This 29-tooth wheel takes the drive from an 11-tooth pinion and hands it to the 8-tooth pinion that carries it, in a micro servo. Datum: the wheel's lower face, mm.

- Driving pinion: module 0.3, 20°, shift +0.6, 6 away, toothed from z −0.25 to 1.6.
- Carrying pinion: 8 teeth, module 0.3, shift +0.6, hardened, on the wheel's axis. From z 0 to 1.6 its teeth are turned down to Ø2.65, with a 0.2 fillet at the upper end.
- The two must not slip at 0.12 N m, the stall torque; 0.033 N m is the running load.
- Other wheels turn below z −0.25 and above z 1.75.
- Greased, up to 490 rpm.
- 10,000 a year.

Between the neighbouring wheels there is 2.0 of height. A 1.6 face uses it, with 0.25 free below and 0.15 above. With a shift of −0.6 the tip circle is 8.94 and the centres stay at 6.

The hole copies the carrying pinion's turned-down teeth. It is 2.635 across, so it grips their tips by 0.015, and it has 0.02 of play at each flank. Should the grip slip, the flanks take the torque: 0.12 N m at a radius of 1.17 is 103 N, or about 35 MPa if all eight teeth share it over the 1.25 of length that the countersink leaves them on average. The countersink, on the upper side, gives the fillet room. Its mouth is Ø3.05, the fillet's 0.2 a side: at Ø2.95 its edge would meet the fillet 0.006 before the wheel's face reaches the pinion's shoulder.

Contact stress on the outer teeth is about 1,270 MPa stalled and 670 running. Repeated stalls are to be tested; for the running load, 42CrMo4 bought at 32 HRC is taken. It needs no hardening afterwards, so the broached hole keeps its size.

The part in CadQuery (millimetres):

```python
"""Third wheel."""

from math import acos, cos, pi, radians, sin, tan
import cadquery as cq

MODULE = 0.3
PRESSURE_ANGLE, SHIFT = 20, 0.6  # no pinion is undercut
SLOW_BACKLASH = 0.006


class Gear:
    def __init__(self, teeth, shift, backlash, addendum=1, dedendum=1.25):
        self.teeth = teeth
        self.shift = shift
        self.backlash = backlash
        self.addendum = addendum  # in modules, beyond the shift
        self.dedendum = dedendum

    @property
    def pitch_r(self):
        return MODULE * self.teeth / 2

    @property
    def tip_d(self):
        return 2 * (self.pitch_r + MODULE * (self.shift + self.addendum))

    @property
    def root_d(self):
        return 2 * (self.pitch_r + MODULE * (self.shift - self.dedendum))


WHEEL_3 = Gear(29, -SHIFT, SLOW_BACKLASH)
PINION_3 = Gear(8, SHIFT, SLOW_BACKLASH, 0.85)
FACE_3 = 1.6
STUB_3 = 2.65
STUB_FILLET = 0.2  # the wheel's countersink clears it
PRESS = 0.015
FLANK_PLAY = 0.02  # a side, between a stub's teeth and its broached hole


def polar(r, angle):
    return r * cos(angle), r * sin(angle)


def spotted(mouth_d):
    """The cone that a 90 degree spot drill leaves, from z = 0 down."""
    return (
        cq.Workplane("XZ")
        .polyline([(0, 0), (mouth_d / 2, 0), (0, -mouth_d / 2)])
        .close()
        .revolve(360, (0, 0), (0, 1))
    )


def flank(gear, top_d):
    """Radius and half angle of a tooth at its root, along its involute, and at top_d."""
    pressure = radians(PRESSURE_ANGLE)
    base_r = gear.pitch_r * cos(pressure)
    thickness = MODULE * (pi / 2 + 2 * gear.shift * tan(pressure)) - gear.backlash

    def half_angle(r):
        angle = acos(min(base_r / r, 1))
        return thickness / (2 * gear.pitch_r) + tan(pressure) - pressure - tan(angle) + angle

    start = max(base_r, gear.root_d / 2)
    return [(r, half_angle(r)) for r in (gear.root_d / 2, start, (start + top_d / 2) / 2, top_d / 2)]


def toothed(gear, top_d=None):
    """A gear's outline, with a tooth on +X."""
    root, start, middle, top = flank(gear, top_d or gear.tip_d)
    pitch = 2 * pi / gear.teeth
    outline = cq.Workplane("XY").moveTo(*polar(root[0], -root[1]))
    for k in range(gear.teeth):
        at = k * pitch
        if start[0] > root[0]:
            outline = outline.lineTo(*polar(start[0], at - start[1]))
        outline = (
            outline
            .threePointArc(polar(middle[0], at - middle[1]), polar(top[0], at - top[1]))
            .threePointArc(polar(top[0], at), polar(top[0], at + top[1]))
            .threePointArc(polar(middle[0], at + middle[1]), polar(start[0], at + start[1]))
        )
        if start[0] > root[0]:
            outline = outline.lineTo(*polar(root[0], at + root[1]))
        outline = outline.threePointArc(polar(root[0], at + pitch / 2), polar(root[0], at + pitch - root[1]))
    return outline.close()


def stub_hole(pinion, stub_d):
    """The broached hole of a wheel: it grips the stub on its tips and drives it by the flanks."""
    eased = Gear(
        pinion.teeth,
        pinion.shift,
        backlash=pinion.backlash - 2 * FLANK_PLAY,
        dedendum=pinion.dedendum - FLANK_PLAY / MODULE,
    )
    return toothed(eased, stub_d - PRESS)


def wheel_mouth(stub_d):
    """A wheel's countersink points the teeth of its hole, and clears the stub's fillet."""
    return stub_d + 2 * STUB_FILLET


gear = WHEEL_3
face = FACE_3
pinion = PINION_3
stub_d = STUB_3

result = (
    toothed(gear)
    .extrude(face)
    .cut(stub_hole(pinion, stub_d).extrude(face))
    .cut(spotted(wheel_mouth(stub_d)).translate((0, 0, face)))
)
```
